At the tip of a palletizing robot, this housing carries the tool drive and stays level. Datum is the wrist's pivot: a 50 mm shaft, fixed in a forearm tip 110 mm wide, with two tapered-roller bearings of 80 mm outside and 20 mm width. The tool's axis is 300 mm out. A reducer's case comes from below to 126 mm under the pivot, with a 234 mm pilot and 12 M10 screws on a 268 mm circle. Its motor stands upright at 35 mm under, with a 110 mm spigot and four M10 screws on a 165 mm circle.

A levelling rod holds it 438 mm out and 297 mm up, on a like pin and bearings; its eye starts 175 mm to the far side. The tool bears 470 kg, the rod 9.5 kN, and every kilogram counts. The gripper needs two 20 mm outlets here. 60 a year.

Weight decides the material. In A356 the housing comes to an estimated 20 kg, where iron would weigh about 2.7 times as much. The arms, drum and upright are cast as one piece in printed sand cores.

A round body of 150 mm radius takes the reducer from below and the motor from above, the two seats 91 mm apart. The motor's gear must run true in the reducer, so both pilots are bored from below in one clamping.

Two arms reach back from the body as a fork. Their ears are 44 mm wide, each for one bearing and its seal.

The rod's point lies high and to the far side. An upright 45 mm deep, braced back to the pivot, leads its force down to the body. It is pocketed and has a window, which saves metal and lets cables through to the motor. A shelf between the arms holds two outlets for the gripper's air and signals.

CAD program (CadQuery, mm):

```python
"""Wrist housing."""

import math
import cadquery as cq

LEVEL_FRONT = (-438, 297)    # the levelling rod's eye from the wrist's pivot
TOOL_OUT = 300
DRAFT, POCKET_DRAFT = 1.2, 6
LEAD_IN = 1
TOOLING_D = 5                # clamping holes in the castings
PIVOT_BORE = 80
PIVOT_CUP = 15.5
CAP_D = 120
CAP_SPIGOT = 10
CAP_CIRCLE = 53
CAP_SCREWS = 6
BOSS_R = 63
SEAL_BORE = 72
CAGE_D = 77
CAGE_L = 6
EAR, EAR_GAP = 44, 2                 # a fork holds one bearing in each ear
BOSS_L = 59
BOSS_GAP = 2.5
TIP_HALF = 55
WRIST_FORK = TIP_HALF + EAR_GAP + EAR
UPPER_Y = 190
LINK_HALF = 15
WRIST_CAP_Y = UPPER_Y - LINK_HALF - BOSS_GAP - BOSS_L
SMALL_MASTER_D = 6
BALANCER_Y = 155
WRIST_R, WRIST_TOP, WRIST_UNDER, UPRIGHT_NEAR, UPRIGHT_FAR = 150, -35, -126, 105, 150
FLANGE_D = 234
OUTLET_X, OUTLET_Y, SHELF_Z = -119, 24, (-56, -48)   # air and wires for the gripper end between the wrist's arms
BULKHEAD_D = 20
MOTOR_SPIGOT, MOTOR_CIRCLE = 110, 82.5
A4_CASE, A4_CASE_CIRCLE, A4_CASE_SCREWS = FLANGE_D / 2, 134, 12
SCREWS = {6: (1, 5), 8: (1.25, 6.8), 10: (1.5, 8.5)}   # pitch and core
DRILL_POINT = 118
X = cq.Vector(1, 0, 0)
Y = cq.Vector(0, 1, 0)
Z = cq.Vector(0, 0, 1)


def polar(r, angle):
    return r * math.cos(math.radians(angle)), r * math.sin(math.radians(angle))


def circle_of(r, count, start=0):
    return [polar(r, start + 360 * k / count) for k in range(count)]


def on_side(points, y, centre=(0, 0)):
    return [cq.Vector(centre[0] + u, y, centre[1] + v) for u, v in points]


def on_top(points, z, centre=(0, 0)):
    return [cq.Vector(centre[0] + x, centre[1] + y, z) for x, y in points]


def side_plane(y):
    return cq.Plane.named("XZ", (0, y, 0))


def level(z):
    return cq.Plane.named("XY", (0, 0, z))


def around(u, v, r):
    """A node of an outline that passes round a boss; a plain (u, v, r) is a corner rounded by r."""
    return u, v, r, True


def tangent(a, b):
    """The line that leaves circle a and meets circle b, each (centre, signed radius): its two ends."""
    run = b[0] - a[0]
    angle = math.atan2(run.y, run.x) - math.acos((a[1] - b[1]) / run.Length)
    out = cq.Vector(math.cos(angle), math.sin(angle), 0)
    return a[0] + out * a[1], b[0] + out * b[1]


def outline(plane, nodes, inset=0, spare=0, drawn=0):
    """A wire of lines and arcs through nodes that run anticlockwise, drawn in by inset; its corners bear spare more.

    It is then drawn in by drawn about the same corner centres."""
    spots = [(cq.Vector(n[0], n[1], 0), n[2] if len(n) > 3 else 0) for n in nodes]
    ways = [(b - a).normalized() for a, b in map(tangent, spots, spots[1:] + spots[:1])]
    wheels = []
    for k, (node, (at, r)) in enumerate(zip(nodes, spots)):
        inward = Z.cross(ways[k - 1] + ways[k]) * (1 / (1 + ways[k - 1].dot(ways[k])))
        if not r:
            r = math.copysign(node[2], ways[k - 1].cross(ways[k]).z)
            at = at + inward * r
        left = r - inset
        small = 2 + spare if r > 0 else -2
        if left / small < 1:
            at, left = at + inward * (small - left), small
        wheels.append((at, left - drawn))
    (start, end), *others = map(tangent, wheels, wheels[1:] + wheels[:1])
    path = cq.Workplane(plane).moveTo(start.x, start.y).lineTo(end.x, end.y)
    for a, b in others:
        path = path.tangentArcPoint((a.x, a.y), relative=False).lineTo(b.x, b.y)
    return path.tangentArcPoint((start.x, start.y), relative=False).wire()


def lean(height, angle=DRAFT):
    return abs(height) * math.tan(math.radians(angle))


def tapered(nodes, plane, wide, narrow, angle=DRAFT, edge=0):
    """An outline on plane(wide), drawn out to plane(narrow) with draft; its corners leave room for rounded edges."""
    drawn = lean(narrow - wide, angle)
    foot = outline(plane(wide), nodes, spare=edge + drawn)
    head = outline(plane(narrow), nodes, spare=edge + drawn, drawn=drawn)
    return cq.Workplane(obj=cq.Solid.makeLoft([foot.val(), head.val()], True))


def recess(nodes, floor, mouth, edge=4):
    """A cast pocket that opens from floor to mouth, with a rounded foot."""
    pocket = tapered(nodes, side_plane, mouth, floor, POCKET_DRAFT, edge)
    return pocket.faces(">Y" if floor > mouth else "<Y").edges().fillet(edge)


def spun(section, at=cq.Vector(0, 0, 0), way=Z):
    """A half section of (radius, height) turned about way."""
    plane = cq.Plane(at, X, X.cross(way))
    return cq.Workplane(plane).polyline(section).close().revolve(360, (0, 0, 0), (0, 1, 0))


def boss(centre, r, start, end, parting):
    """A drafted round boss across the arm; r is its radius at the parting."""
    levels = [start, parting, end] if start < parting < end else [start, end]
    section = [(0, start), *((r - lean(h - parting), h) for h in levels), (0, end)]
    return spun(section, cq.Vector(centre[0], 0, centre[1]), Y)


def block(x, y, z):
    return cq.Workplane(origin=(x[0], y[0], z[0])).box(x[1] - x[0], y[1] - y[0], z[1] - z[0], centered=False)


def oblong(x, y, r):
    return [(x[0], y[0], r), (x[1], y[0], r), (x[1], y[1], r), (x[0], y[1], r)]


def plan(near, reach=400):
    """What lies between two side walls, each a row of (u, distance from the middle, radius)."""
    nodes = [(u, -y, r) for u, y, r in near] + near[::-1]
    return outline(level(-reach), nodes).extrude(2 * reach)


def holes(at, way, steps, blind=False, lead=0):
    """Like holes: their mouths, the way into the metal, and (diameter, depth) from the mouth down."""
    section, top = [(0, 0)], lead
    if lead:
        section.append((steps[0][0] / 2 + lead, 0))
    for d, depth in steps:
        section += [(d / 2, top), (d / 2, depth)]
        top = depth
    point = d / 2 / math.tan(math.radians(DRILL_POINT / 2)) if blind else 0
    section.append((0, top + point))
    return [spun(section, mouth, way).val() for mouth in at]


def bored(at, way, *steps):
    return holes(at, way, steps, lead=LEAD_IN)


def drilled(at, way, d, depth):
    return holes(at, way, [(d, depth)])


def tapped(at, way, m, depth, through=False):
    pitch, core = SCREWS[m]
    if through:
        return holes(at, way, [(m, depth)])
    return holes(at, way, [(m, depth), (core, depth + math.ceil(3 * pitch))], blind=True)


def reamed(at, way, d, depth):
    return holes(at, way, [(d, depth)], blind=True)


def tooling(at, way, depth):
    """Holes by which a casting is screwed to the machine's table."""
    return drilled(at, way, TOOLING_D, depth)


CAP_POINTS = circle_of(CAP_CIRCLE, CAP_SCREWS, 90)
CAP_TAP = 14


def cap_taps(centre, y, way):
    return tapped(on_side(CAP_POINTS, y, centre), way, 6, CAP_TAP)


def boss_seat(centre, y, way):
    """The seat of two bearings and their seal in a levelling boss, with its cap's screws."""
    cups = CAP_SPIGOT + 2 * PIVOT_CUP
    return bored(on_side([centre], y), way, (PIVOT_BORE, cups), (CAGE_D, cups + CAGE_L), (SEAL_BORE, BOSS_L)) + cap_taps(centre, y, way)


def ear_seat(centre, half, side):
    """The seat of one bearing and its seal in the ear of a fork, with its cap's screws."""
    return bored(on_side([centre], side * half), Y * -side, (PIVOT_BORE, EAR)) + cap_taps(centre, side * half, Y * -side)


CAP_WELL = 132
A4_AT = (-TOOL_OUT, 0)
A4_CASE_POINTS = circle_of(A4_CASE_CIRCLE, A4_CASE_SCREWS)
WRIST_ARM = [around(0, 0, BOSS_R - 4), (-292, -66, 8), (-292, WRIST_UNDER + 2, 4), (-150, WRIST_UNDER + 2, 60)]
WRIST_SIDE = [(-310, WRIST_R - 1, 6), (-262, WRIST_R - 5, 140), (-70, WRIST_FORK - 3, 60), (90, WRIST_FORK - 3, 6)]
UPRIGHT = [(-470, 330, 6), (-497, 290, 20), (-432, WRIST_UNDER + 2, 12), (-160, WRIST_UNDER + 2, 60), (30, -30, 10), (-4, 54, 10), (-400, 312, 6)]
UPRIGHT_PANEL = [(-486, 270, 12), (-425, WRIST_TOP, 8), (-96, WRIST_TOP, 8), (-64, 76, 12), (-400, 295, 12)]
UPRIGHT_WINDOW = [(-424, 236, 36), (-378, WRIST_TOP + 6, 8), (-110, WRIST_TOP + 6, 8), (-130, 46, 40)]
WRIST_GAP = -TOOL_OUT + WRIST_R + 4
WRIST_ROOM = [(0, WRIST_UNDER - 8), (112, WRIST_UNDER - 8), (112, -96), (122, -86), (122, -68), (112, -58), (50, -58), (50, WRIST_TOP + 8), (0, WRIST_TOP + 8)]
WRIST_DECK, WRIST_GREASE = oblong((-TOOL_OUT - 98, 98 - TOOL_OUT), (-76, 76), 10), circle_of(86, 2)
WRIST_UNDER_SEAT = bored(on_top([A4_AT], WRIST_UNDER), Z, (2 * A4_CASE, 10)) + tapped(on_top(A4_CASE_POINTS, WRIST_UNDER, A4_AT), Z, 10, 25)
WRIST_TOP_SEAT = bored(on_top([A4_AT], WRIST_TOP), Z * -1, (MOTOR_SPIGOT, 23)) + tapped(on_top(circle_of(MOTOR_CIRCLE, 4, 45), WRIST_TOP, A4_AT), Z * -1, 10, 23, True)
WRIST_SEATS = ear_seat((0, 0), WRIST_FORK, -1) + ear_seat((0, 0), WRIST_FORK, 1)
WRIST_EYE_SEAT = boss_seat(LEVEL_FRONT, WRIST_CAP_Y, Y)
WRIST_PORTS = holes(on_top(WRIST_GREASE, WRIST_TOP, A4_AT), Z * -1, [(8, 14), (SCREWS[8][1], 23)])
CLIP_PAD, CLIP_PAD_R = (-245, -70), 14   # on the far face, for the clip that holds the loop of cables from the forearm
WRIST_HOLES = [
    *tapped(on_side([CLIP_PAD], BALANCER_Y), Y * -1, 6, 16),
    *drilled(on_top([(OUTLET_X, s * OUTLET_Y) for s in (-1, 1)], SHELF_Z[1]), Z * -1, BULKHEAD_D + 0.5, SHELF_Z[1] - SHELF_Z[0]),
    *reamed([cq.Vector(-TOOL_OUT, UPRIGHT_FAR, -75)], Y * -1, SMALL_MASTER_D, 10),   # a gauge with two pins joins it to the tool flange at the tool drive's zero
]
WRIST_POCKETS = [([(-190, -112, 4), (-108, -90, 4), (-108, -72, 4), (-164, -72, 4)], -40), ([(-164, 72, 4), (-84, 72, 6), (-84, 134, 6), (-228, 134, 3)], -50),
                 ([(-420, 96, 3), (-372, 136, 3), (-420, 136, 4)], -54)]   # under the arms: outline and ceiling
WRIST_RELIEF = [(-135, -34, 10), (-74, -34, 10), (-74, 15, 10), (-135, -11, 10)]   # inside the arms
WRIST_TOOLING = tooling(on_top([(x, y) for x in (-158, -128) for y in (-82, 82)], -50), Z, 62)
WRIST_UPRIGHT_TOOLING = tooling(on_side([(-440, 120), (-330, 230), (-160, 118)], UPRIGHT_NEAR), Y, UPRIGHT_FAR - UPRIGHT_NEAR)


def wrist_casting():
    inside = WRIST_FORK - EAR
    # the arms, rounded where their side walls meet the top, the underside and the end
    wrist = (
        outline(side_plane(170), WRIST_ARM).extrude(340)
        .intersect(plan(WRIST_SIDE))
        .edges("(not (|Y or |Z)) or (|Z and <X)").fillet(3)
    )
    wrist = (
        wrist
        .cut(outline(level(-200), oblong((WRIST_GAP, 120), (-inside, inside), 16)).extrude(400))
        .cut(block((-TOOL_OUT, WRIST_GAP + 20), (-inside, inside), (WRIST_TOP - 4, 100)))
        .union(block((WRIST_GAP - 5, OUTLET_X + 24), (-inside - 2, inside + 2), SHELF_Z))
    )

    # the upright
    upright = tapered(UPRIGHT, side_plane, UPRIGHT_NEAR, UPRIGHT_FAR, edge=4).faces("|Y").edges().fillet(4)
    well = boss((0, 0), CAP_WELL / 2 + 10, UPRIGHT_NEAR - 12, UPRIGHT_FAR + 2, UPRIGHT_NEAR)
    wrist = (
        wrist
        .union(upright)
        .union(well.intersect(block((-100, 100), (0, 200), (10 - BOSS_R, 100))))
        .cut(recess(UPRIGHT_PANEL, UPRIGHT_NEAR + 24, UPRIGHT_NEAR - 1))
        .cut(tapered(UPRIGHT_WINDOW, side_plane, UPRIGHT_FAR + 1, UPRIGHT_NEAR + 20))
        .union(outline(side_plane(UPRIGHT_NEAR + 6), [(-170, WRIST_UNDER + 8, 10), around(0, 0, BOSS_R - 8), (-170, -52, 10)]).extrude(24))
    )

    # the body round the reducer, and the motor's deck
    body = (
        cq.Workplane(level(WRIST_UNDER)).center(*A4_AT).circle(WRIST_R)
        .extrude(WRIST_TOP - 2 - WRIST_UNDER)
        .faces(">Z").edges().fillet(14)
    )
    wrist = (
        wrist
        .union(body)
        .union(outline(level(WRIST_UNDER + 4), oblong((-430, -200), (30, UPRIGHT_NEAR + 14), 6)).extrude(WRIST_TOP - WRIST_UNDER - 8))
        .union(outline(level(WRIST_TOP - 10), WRIST_DECK, 2).extrude(10))
        .cut(outline(level(WRIST_TOP), WRIST_DECK).extrude(40))
    )

    # bosses
    eye_room = block((-520, -370), (UPRIGHT_NEAR - 2, WRIST_CAP_Y), (225, 370)).intersect(boss(LEVEL_FRONT, BOSS_R + 8, 90, 130, 90))
    wrist = (
        wrist
        .union(boss((0, 0), BOSS_R - 1, -WRIST_FORK, -inside, -inside))
        .union(boss((0, 0), BOSS_R - 1, inside, WRIST_FORK, inside))
        .cut(boss((0, 0), CAP_WELL / 2, WRIST_FORK, UPRIGHT_FAR + 3, UPRIGHT_FAR + 3))
        .cut(eye_room)
        .union(boss(LEVEL_FRONT, BOSS_R - 1, WRIST_CAP_Y, WRIST_CAP_Y + BOSS_L, UPRIGHT_NEAR))
        .union(boss(CLIP_PAD, CLIP_PAD_R, UPRIGHT_FAR - 2, BALANCER_Y, UPRIGHT_FAR - 2))
        .cut(block((-520, 0), (0, 200), (LEVEL_FRONT[1] + CAP_D / 2, 400)))   # a land to stand on
    )

    for nodes, top in WRIST_POCKETS:
        wrist = wrist.cut(tapered(nodes, level, WRIST_UNDER - 1, top))
    for s in (-1, 1):
        wrist = wrist.cut(recess(WRIST_RELIEF, s * (inside + 12), s * (inside - 1)))
    return wrist


def wrist_room():
    return spun(WRIST_ROOM, cq.Vector(*A4_AT, 0))


tools = [*WRIST_UNDER_SEAT, *WRIST_TOP_SEAT, *WRIST_SEATS, *WRIST_EYE_SEAT, *WRIST_PORTS, *WRIST_HOLES, *WRIST_TOOLING, *WRIST_UPRIGHT_TOOLING]

result = wrist_casting().cut(wrist_room()).cut(cq.Workplane().newObject(tools))
```
